A drone's battery cage hangs on rubber mounts below the hub. Design its top plate; 300 a year. Coordinates count from the hub axis.

- Corners, x ±61, y ±54: the M3 studs of the rubber mounts pass down through the plate into posts, which carry the hanging weight.
- More posts, with M3 screws from above: x ±12, y ±54, and x -70.5, y ±40. The last two stop the battery, with up to 7 N sideways on each at the plate.
- Four cable ties, 2.5 mm wide, loop round the plate's rim at radius 72, at 47.5° to either side of the +x and -x directions. If a mount tears, one tie may pull with 30 N.
- A fixed cable clamp, x 38 to 48, y ±17.5, dips 1 mm into the plate's level; leave 5 mm round it.
- A 2 mm hexagon key must reach bolts above at x 0, y ±31.8 and ±48.
- Live battery leads pass just above.

The posts carry the weight straight to the mounts, so this plate only spaces their tops and takes small side loads. Phenolic laminate, 2 mm thick, is enough, and it insulates under the battery leads. At 300 a year it is routed from sheet without tooling.

Two windows, 50 x 95 mm, leave a frame 11.5 mm wide and a 9 mm spine. The cable clamp hangs in one of them with 6.5 mm to the nearest edge, so the cage can move on its rubber. The spine carries the four holes for the key.

The two battery stops lie outside the rectangle, so ears reach out to them, with 3 mm fillets at the joins.

The tie holes sit in the frame with about 4 mm of material on either side. A 30 N pull shears two sections of that strip, some 16 mm², at 2 MPa. All holes are 3.2 mm.

The model, in build123d:

```python
"""Cage roof."""

import math
from build123d import *

M3_CLEAR = 3.2
PLATE = 2
STACK_HOLES = 45
ROOT_BOLTS = (STACK_HOLES / math.sqrt(2), 48)  # radii of the front and rear arms' bolts; the inner ones also carry circuit boards, whose holes form a 45 mm square
CAGE, CAGE_EDGE, CAGE_MIDDLE = (122, 108), 5, 24
STRUT = 9
ROOF_RIM = 6.5
BATTERY = (132, 90, 25)
STOP_AT = 40
STOP_SLEEVE = 9
TETHER_RADIUS = 72
TETHER_ANGLE = 47.5


def polar(radius, angle):
    return radius * math.cos(math.radians(angle)), radius * math.sin(math.radians(angle))


def grid(x, y):
    return [(i * x / 2, j * y / 2) for i in (-1, 1) for j in (-1, 1)]


CAGE_CORNERS, CAGE_MIDDLES = grid(*CAGE), grid(CAGE_MIDDLE, CAGE[1])
BATTERY_STOPS = [(-(BATTERY[0] + STOP_SLEEVE) / 2, s * STOP_AT) for s in (-1, 1)]
TETHER_ANGLES = [side + s * TETHER_ANGLE for side in (0, 180) for s in (-1, 1)]


def through(points, diameter):
    with Locations(*points):
        Hole(diameter / 2)


def sharp(outline):
    """The vertices at which a sketch's edges meet at an angle."""
    headings = lambda v: [edge % end for edge in outline.edges() for end in (0, 1) if (edge @ end - Vector(v)).length < 1e-3]
    return [v for v in outline.vertices() if Vector.cross(*headings(v)).length > 0.01]


def stop_ears():
    """From the two corners at the pack's far end to its stop posts."""
    for stop, corner in zip(BATTERY_STOPS, CAGE_CORNERS):
        SlotCenterPoint((Vector(stop) + Vector(corner)) / 2, stop, 2 * CAGE_EDGE)


with BuildPart() as plate:
    with BuildSketch() as outline:
        RectangleRounded(CAGE[0] + 2 * CAGE_EDGE, CAGE[1] + 2 * CAGE_EDGE, CAGE_EDGE)
        stop_ears()
        for x, y in BATTERY_STOPS:
            SlotCenterPoint(((x - CAGE[0] / 2) / 2, 0.8 * y), (x, y), 2 * CAGE_EDGE)
        fillet(sharp(outline), 3)
        with GridLocations(CAGE[0] / 2 - 2, 0, 2, 1):
            RectangleRounded(CAGE[0] / 2 - STRUT - 2, CAGE[1] - 2 * ROOF_RIM, 6, mode=Mode.SUBTRACT)  # the lead clamp hangs free in one window
    extrude(amount=PLATE)
    through(CAGE_CORNERS + CAGE_MIDDLES + BATTERY_STOPS + [polar(TETHER_RADIUS, a) for a in TETHER_ANGLES], M3_CLEAR)
    through([(0, s * r) for r in ROOT_BOLTS for s in (-1, 1)], M3_CLEAR)  # a key reaches the front and rear arms' bolts

result = plate.part
```
